- Ties the two main beams of a rail cart together near each end, under the deck. One part serves both ends.
- Datum: track centre line for x, rail top for z.
- The main beams' inner faces are at x = ±638.3. Their top flanges reach inward to x = ±603, from z = 405.6 up to the deck's underside at z = 431.
- Keep above z = 285, the lower edge of the cart's end face.
- A rubber cable bush at x = 560, z = 355 needs a 50 mm hole.
- Deck load: 9 kN/m along the whole length. At one end, two posts at x = −312 and 393 pull down with up to 3 kN each, and a hatch rests on the top edge.
- Hands reach the lower edge when cables are pulled.
- 120 a year.

A single upright plate does this job. The deck acts as its upper flange, and there is little height for more. I use 19.05 mm S355, laser cut, from z = 290 up to the deck: 141 mm deep. The deck load gives 1.8 kN m and the posts about 0.9 kN m. On the plate's own 63,000 mm³ that is 43 MPa, before counting any help from the deck.

The thickness also gives the hatch a ledge. Both upper corners are notched round the beams' flanges with 2 mm of play, so the plate can be offered up from below after the main beams are set.

The cable hole sits near one end, where bending is small. Only the lower edge is broken, by 0.5 mm; the others, most of them welded, stay square.

The part in build123d (millimetres):

```python
"""End cross beam, drawn lying flat: x from the track's centre line, y is the height over the rail top (the brief's z), z the plate's thickness."""

from build123d import *

GAUGE = 1435
RAIL_HEAD = 51
RAIL_X = (GAUGE + RAIL_HEAD) / 2
MEDIUM = 19.05
THICK = 25.4
EDGE_BREAK = 0.5  # on the plates whose cut edges a hand meets
DECK_Z = 450
UNDER = DECK_Z - MEDIUM
WEB_OFFSET, FLANGE_W = 92, 280  # box beam over each rail
BAY_X = RAIL_X - WEB_OFFSET - THICK / 2
WEB_TOP = UNDER - THICK
NOTCH_PLAY = 2
BUSH_D = 50
SIGNAL_X = 560
SIGNAL_Z = 355
END_CROSS_Z = 290
LOWER, UPPER = 0, -1  # a plate's faces, sorted along z


def outline(*corners, plane=Plane.XY):
    """A sketch through corners (x, y), or (x, y, radius) where the corner is rounded."""
    with BuildSketch(plane) as sketch:
        Polygon(*[c[:2] for c in corners], align=None)
        for x, y, radius in (c for c in corners if len(c) == 3):
            fillet(sketch.vertices().sort_by_distance((x, y, 0))[0], radius)
    return sketch.sketch


def mirrored(*corners):
    """Corners of a right half, followed by those of the left half."""
    return [*corners, *[(-c[0], *c[1:]) for c in reversed(corners)]]


def holes(places, d):
    """Through holes along z."""
    with Locations(*places):
        Hole(d / 2)


def break_edges(plate, faces=(LOWER, UPPER), free=lambda at: True):
    """Chamfers the edges of a plate's faces whose middles lie free; edges that are welded stay square."""
    flats = plate.faces().sort_by(Axis.Z)
    chamfer([edge for face in faces for edge in flats[face].edges() if free(edge.center())], EDGE_BREAK)


def cross_outline(bottom):
    """Notched under the top flanges of both main beams."""
    x, z = RAIL_X - FLANGE_W / 2 - NOTCH_PLAY, WEB_TOP - NOTCH_PLAY
    return outline(*mirrored((BAY_X, bottom), (BAY_X, z), (x, z), (x, UNDER)))


with BuildPart() as web:
    extrude(cross_outline(END_CROSS_Z), amount=MEDIUM)
    break_edges(web, free=lambda at: at.Y < END_CROSS_Z + EDGE_BREAK)
    holes([(SIGNAL_X, SIGNAL_Z)], BUSH_D)

result = web.part
```
